We need the middle body of a fan-less 0.85 kW servo motor, 10,000 a year. It holds the stator, joins the two end shields and carries off the motor's loss of about 115 W, partly to air at 40 °C and partly through the shields to the machine.

Datum: front end face, z = 0, on the motor axis.
- Rear end face at z = 68.
- Front shield: spigot 121 j6, 8 long. Rear shield: spigot 123 j6, 8 long. Each carries a 2 mm O-ring that must slide in unhurt; the joints must withstand water jets.
- Stator: steel, 122.1 across, from z = 15.5 to 55.5, inserted from the rear. It reacts 13.5 N m.
- M6 screws from both shields at (35.5, 59) and its three quarter turns, reaching up to 14 mm in.
- Stay inside a 130 mm square. Keep clear of 13 mm screw heads on the diagonals, 72.5 mm from the axis.

Everything outside runs parallel to the axis, so the housing is a sawn length of 6063-T6 extrusion, which also conducts heat well. The barrel is 129 mm, which clears the diagonal screw heads by 1.5 mm. Eight blocks fill the square's sides, with 3.3 mm grooves at 5.2 mm pitch that leave fins mostly 1.9 mm thick. In still air the housing's envelope of 0.035 m² sheds only about 30 W when it is 60 K warmer than the air, at 15 W/m²K. The other 85 W must leave through the shields, mostly by the front flange, so the full rating needs a metal mounting plate that draws this heat off.

The four screw ports are extruded at 5 mm, the M6 tapping size, and only need threads, 16 mm deep from each end. The grooves above them are shallower, leaving 1.5 mm over the thread.

The 120 mm extruded bore is turned to 121 in front, 122 for the stator and 123 behind. The stator thus passes the rear register freely and stops on a 0.5 mm shoulder at z = 15.5. Its 0.1 mm of interference vanishes about 71 K above room temperature, so the joint also needs a retaining compound. Both registers start with a 20° ramp, 1.8 mm long, for the O-rings.

The part in FreeCAD (millimetres):

```python
"""Housing."""

import FreeCAD as App
import Part
from FreeCAD import Vector
import math

FRAME = 130
HALF = FRAME / 2
BARREL_D = 129
BLOCK_IN, BLOCK_OUT = 19.5, 43  # each side carries two blocks of fins between these offsets
TIE = (35.5, 59)  # one of the four screw ports, which stand in a pinwheel
TIE_D = 6
TIE_THREAD = 16
RAMP_L, RAMP_ANGLE = 1.8, 20  # the lead-in of each register, for its O-ring
RAMP = RAMP_L * math.tan(math.radians(RAMP_ANGLE))
SPIGOT_L = 8
TAP_DRILL = {2.5: 2.05, 3: 2.5, 4: 3.3, 5: 4.2, 6: 5}
FRONT_L = 17.5
HOUSING_L = 68
FIN_PITCH, FIN_GAP, FIRST_GAP = 5.2, 3.3, 23
FIN_FLOOR, PORT_FLOOR = 60.5, 63.5  # of the grooves: the two over each screw port are shallow
PLAIN_FLOORS, SCREW_FLOORS = [FIN_FLOOR] * 4, [FIN_FLOOR] * 2 + [PORT_FLOOR] * 2
SHELF_GAPS, SHELF_FLOOR = (49.8, 54.8, 59.8), 41
FRONT_REGISTER_D, REAR_REGISTER_D = 121, 123  # the stator passes the rear register without touching it
STACK_AT = 33
STATOR_D = 122
TIP_R = 0.6


def polar(radius, angle):
    return radius * math.cos(math.radians(angle)), radius * math.sin(math.radians(angle))


def spun(point, angle):
    """A point (x, y, ...) turned about the axis."""
    c, s = polar(1, angle)
    return (point[0] * c - point[1] * s, point[0] * s + point[1] * c, *point[2:])


def outline(points):
    """The edges of an open outline through (x, y) or (x, y, corner radius), where rounded corners are square."""
    edges = []
    start = Vector(*points[0][:2], 0)
    for before, (x, y, *radius), after in zip(points, points[1:], points[2:]):
        corner = Vector(x, y, 0)
        if radius:
            r = radius[0]
            back = (Vector(*before[:2], 0) - corner).normalize()
            ahead = (Vector(*after[:2], 0) - corner).normalize()
            first, last = corner + back * r, corner + ahead * r
            middle = corner + (back + ahead) * (r * (1 - math.sqrt(0.5)))
            edges.append(Part.LineSegment(start, first).toShape())
            edges.append(Part.Arc(first, middle, last).toShape())
            start = last
        else:
            edges.append(Part.LineSegment(start, corner).toShape())
            start = corner
    edges.append(Part.LineSegment(start, Vector(*points[-1][:2], 0)).toShape())
    return edges


def section(points):
    """Half a section through (radius, z), to be revolved about z."""
    corners = [Vector(r, 0, z) for r, z in points]
    return Part.Face(Part.makePolygon(corners + corners[:1]))


def ramp(register_d, face, way):
    """The lead-in of a register, from the air in front of its face to the bore."""
    return [(register_d / 2 + 1.5 * RAMP, face - way * RAMP_L / 2), (register_d / 2, face + way * RAMP_L)]


TIES = [spun(TIE, a) for a in range(0, 360, 90)]


def groove(x, floor):
    """The corners of a groove between two fins, from left to right."""
    r = min(1.4, (HALF - floor) / 2)
    left, right = x - FIN_GAP / 2, x + FIN_GAP / 2
    return [(left, HALF, TIP_R), (left, floor, r), (right, floor, r), (right, HALF, TIP_R)]


def housing_profile():
    """The extruded section, without its bore and screw ports."""
    barrel_r = BARREL_D / 2
    inner = math.sqrt(barrel_r**2 - BLOCK_IN**2)  # where the sides of a block meet the barrel
    outer = math.sqrt(barrel_r**2 - BLOCK_OUT**2)

    plain = [(-BLOCK_OUT, outer), (-BLOCK_OUT, HALF, TIP_R)]
    for k, floor in reversed(list(enumerate(PLAIN_FLOORS))):
        plain += groove(-FIRST_GAP - k * FIN_PITCH, floor)
    plain += [(-BLOCK_IN, HALF, TIP_R), (-BLOCK_IN, inner)]

    screw = [(BLOCK_IN, inner), (BLOCK_IN, HALF, TIP_R)]
    for k, floor in enumerate(SCREW_FLOORS):
        screw += groove(FIRST_GAP + k * FIN_PITCH, floor)
    screw.append((BLOCK_OUT, HALF, TIP_R))
    for height in reversed(SHELF_GAPS):
        top, bottom = height + (FIN_GAP - 0.1) / 2, height - (FIN_GAP - 0.1) / 2
        screw += [(BLOCK_OUT, top), (SHELF_FLOOR, top, 1.2), (SHELF_FLOOR, bottom, 1.2), (BLOCK_OUT, bottom)]
    screw.append((BLOCK_OUT, outer))

    side = outline(plain)
    side.append(Part.Arc(Vector(-BLOCK_IN, inner, 0), Vector(0, barrel_r, 0), Vector(BLOCK_IN, inner, 0)).toShape())
    side += outline(screw)
    side.append(Part.Arc(Vector(BLOCK_OUT, outer, 0), Vector(*polar(barrel_r, 45), 0), Vector(outer, BLOCK_OUT, 0)).toShape())
    edges = [e.rotated(Vector(0, 0, 0), Vector(0, 0, 1), -a) for a in range(0, 360, 90) for e in side]
    return Part.Face(Part.Wire(edges))


def housing_bore():
    """(radius, z) from the rear: register, lead-in, the stator's seat and shoulder, front register."""
    seat, shoulder, register_end = STATOR_D / 2, STACK_AT - FRONT_L, HOUSING_L - SPIGOT_L - 0.5
    return [*ramp(REAR_REGISTER_D, HOUSING_L, -1), (REAR_REGISTER_D / 2, register_end), (seat, register_end - RAMP_L), (seat, shoulder), (FRONT_REGISTER_D / 2, shoulder)]


housing = housing_profile().extrude(Vector(0, 0, HOUSING_L))
bore = section([(0, HOUSING_L + 1), *housing_bore(), *ramp(FRONT_REGISTER_D, 0, 1)[::-1], (0, -1)])
housing = housing.cut(bore.revolve(Vector(0, 0, 0), Vector(0, 0, 1), 360))
for x, y in TIES:
    housing = housing.cut(Part.makeCylinder(TAP_DRILL[TIE_D] / 2, HOUSING_L, Vector(x, y, 0)))
    for z in (0, HOUSING_L - TIE_THREAD):
        housing = housing.cut(Part.makeCylinder(TIE_D / 2, TIE_THREAD, Vector(x, y, z)))

result = housing
Part.show(result)
```
